In the middle of a hydraulic grab, a pair of these pieces takes the ram's push into the structure. They stand 38 mm either side of centre. From the grab's hinge axis, along and above the arms, each meets a 33.7 mm cross tube at (182, 0), a square beam at (385, 0) and a 25 mm pin bore at (375, 114). The beam is stock tube, 79.2 to 80.8 mm across, with corner radii that vary round 15 mm. Its wall is 10 mm and the cross tube's 4 mm, and both are welded to the arms, 481 mm either side of centre. Three tine sleeves pass through the beam, one at the centre and one 440 mm to each side, and stand 10 mm proud of it above and below. A turned boss, 40 mm in diameter and 10 mm long, is welded inside each piece round the bore. The ram loads each with 20.5 kN, nearly along the arms, for 50,000 closings. Bores cannot be machined after welding. 600 a year are wanted.

With the pin 114 mm above the beam, the push also tries to roll the beam: 20.5 kN × 114 mm = 2.3 kNm for each piece. The beam carries this out to the arms in torsion, at 2.34 kNm / (2 × 70 mm × 70 mm × 10 mm) = 24 MPa. The plate also ties beam and cross tube together, but the 203 mm between them cannot resist as a couple. The tube would have to hold 2.34 kNm / 203 mm = 11.5 kN from each piece, 443 mm from the arm. Even with its ends held fast, that is 2.7 kNm on a section modulus of 2.49 cm³, or 1,100 MPa. The tie only steadies the tube.

It is 8 mm S355, laser-cut, and closes fully round the beam, so the weld can run along all four sides. It must therefore be slid on before the arms and the two outer tine sleeves.

- The window is 81 × 81 mm and passes the largest tube with 0.2 mm to spare. Its corners are only 8 mm in radius, to clear tube with tighter corners. On rounder tube the gaps are closed with a root run.
- The band round the window is 14 mm on the front and underside, and 10.7 mm at its narrowest corner.
- The ear has a 27 mm radius round the pin bore, which is reamed before welding.

The part in CadQuery (millimetres):

```python
"""Rib."""

from math import acos, atan2, cos, degrees, dist, radians, sin
import cadquery as cq

PLATE = 8
TUBE_PLAY = 1
BEAM = 80
GRAB_BEAM_R = 15
BRACE_U = 182
BRACE_D = 33.7
BRACE_HOLE = BRACE_D + TUBE_PLAY
BEAM_U = 385
RIB_TAIL_R = 28
EAR = (375, 114)
EAR_R = 27
RIB_BAND = 15  # the ribs close round the beam
RIB_WINDOW_R = 8  # clears the tube's corners, which have no least radius; a root run closes the gaps
PIN = 25


def polar(origin, length, angle):
    return origin[0] + length * cos(radians(angle)), origin[1] + length * sin(radians(angle))


def wrap(*circles):
    """The outline of a band drawn anticlockwise round circles (x, y, r)."""
    spans = []
    for (*a, ra), (*b, rb) in zip(circles, circles[1:] + circles[:1]):
        normal = degrees(atan2(b[1] - a[1], b[0] - a[0]) - acos((ra - rb) / dist(a, b)))
        spans.append((polar(a, ra, normal), polar(b, rb, normal), normal))
    outline = cq.Workplane("XY").moveTo(*spans[-1][1])
    for (*centre, r), before, (start, end, normal) in zip(circles, spans[-1:] + spans, spans):
        middle = polar(centre, r, before[2] + (normal - before[2]) % 360 / 2)
        outline = outline.threePointArc(middle, start).lineTo(*end)
    return outline.close()


flat = BEAM / 2 - GRAB_BEAM_R
corners = [(BEAM_U + u * flat, v * flat, GRAB_BEAM_R + RIB_BAND) for u, v in [(-1, -1), (1, -1), (1, 1)]]

window = (
    cq.Workplane("XY")
    .box(BEAM + TUBE_PLAY, BEAM + TUBE_PLAY, PLATE)
    .edges("|Z")
    .fillet(RIB_WINDOW_R)
    .translate((BEAM_U + TUBE_PLAY / 2, -TUBE_PLAY / 2, 0))
)

rib = (
    wrap((BRACE_U, 0, RIB_TAIL_R), *corners, (*EAR, EAR_R))
    .moveTo(BRACE_U, TUBE_PLAY / 2)
    .circle(BRACE_HOLE / 2)
    .moveTo(*EAR)
    .circle(PIN / 2)
    .extrude(PLATE / 2, both=True)
    .cut(window)
)

result = rib
```
